A power distribution board sits inside a frame tube of an outdoor robot, where rain, mud and swarf can reach it. It needs a cover. Two a year.

Datum: the centre of the board's upper face, x along it. The board is 220 × 26 × 1.6 and stands on a tray whose surface is at z = −6.6. Four M3 posts hold it, at x = ±35 and ±105 on the centreline; the cover may share their screws.

Seven plugs must stay reachable from above. Six are 18 × 7, at x = 0 and ±88, y = ±8. One is 7 × 14, at x = 58. They stand at least 14 mm high. Leave 7 mm over the board for its other parts.

Board and cover go up together through a hatch 240 × 29.6 in the tube's floor, on the tray, which stays below and closes it. Gaps may be filled with silicone.

The hatch settles the wall. Between a 26 mm board and a 29.6 mm opening there are 1.8 mm on each side. I spend them as 0.3 of gap, 1.2 of wall and 0.3 to pass the hatch, so the hood is 29 mm wide and 223 long.

Thin walls, seven openings and two pieces a year suit sintered PA12, which needs no mould.

The skirt reaches down past the board to 0.3 mm above the tray, and silicone closes that gap. The roof is also 1.2 thick, with its underside 8.3 mm above the board. Each plug has its own opening with 0.3 mm all round, again sealed with silicone, so the plugs can be reached without lifting the hood.

Four bosses of 7.5 mm stand on the board over its posts. The M3 screws clamp through them, so they press hood and board down together and do not bend the roof.

CAD program (CadQuery, mm):

```python
"""Hub hood. Keeps rain, mud and swarf off the hub board; z = 0 is the board's upper face."""

import cadquery as cq

CLEAR = {3: 3.4, 4: 4.5, 5: 5.5, 6: 6.6, 8: 9, 10: 11}
BOARD_T = 1.6
HUB_L, HUB_W, HUB_POST = 220, 26, 5
HUB_HOLES = (-105, -35, 35, 105)
HUB_PLUG_X, HUB_PLUG_Y = 88, 8
HOOD_H, HOOD_T, HOOD_GAP, HOOD_BOSS = 9.5, 1.2, 0.3, 7.5  # silicone fills the gaps to tray and plugs
STOP_PLUG_X, STOP_PLUG = 58, (7, 14, 14)
PLUG_W = 7
PLUG_L = 18
UP = (True, True, False)

long, wide, low = HUB_L + 2 * HOOD_GAP, HUB_W + 2 * HOOD_GAP, HOOD_GAP - HUB_POST - BOARD_T
holes = [(x, 0) for x in HUB_HOLES]

cavity = cq.Workplane("XY", origin=(0, 0, low)).box(long, wide, HOOD_H - HOOD_T - low, centered=UP)
bosses = cq.Workplane("XY").pushPoints(holes).circle(HOOD_BOSS / 2).extrude(HOOD_H)
plugs = (
    cq.Workplane("XY")
    .rarray(HUB_PLUG_X, 2 * HUB_PLUG_Y, 3, 2)
    .rect(PLUG_L + 2 * HOOD_GAP, PLUG_W + 2 * HOOD_GAP)
    .extrude(HOOD_H)
)
stop_plug = (
    cq.Workplane("XY")
    .moveTo(STOP_PLUG_X, 0)
    .rect(STOP_PLUG[0] + 2 * HOOD_GAP, STOP_PLUG[1] + 2 * HOOD_GAP)
    .extrude(HOOD_H)
)

hood = (
    cq.Workplane("XY", origin=(0, 0, low))
    .box(long + 2 * HOOD_T, wide + 2 * HOOD_T, HOOD_H - low, centered=UP)
    .edges("|Z")
    .fillet(HOOD_T)
    .cut(cavity)
    .union(bosses)
    .faces(">Z")
    .workplane(origin=(0, 0, HOOD_H))
    .pushPoints(holes)
    .hole(CLEAR[3])
    .cut(plugs)
    .cut(stop_plug)
)

result = hood
```
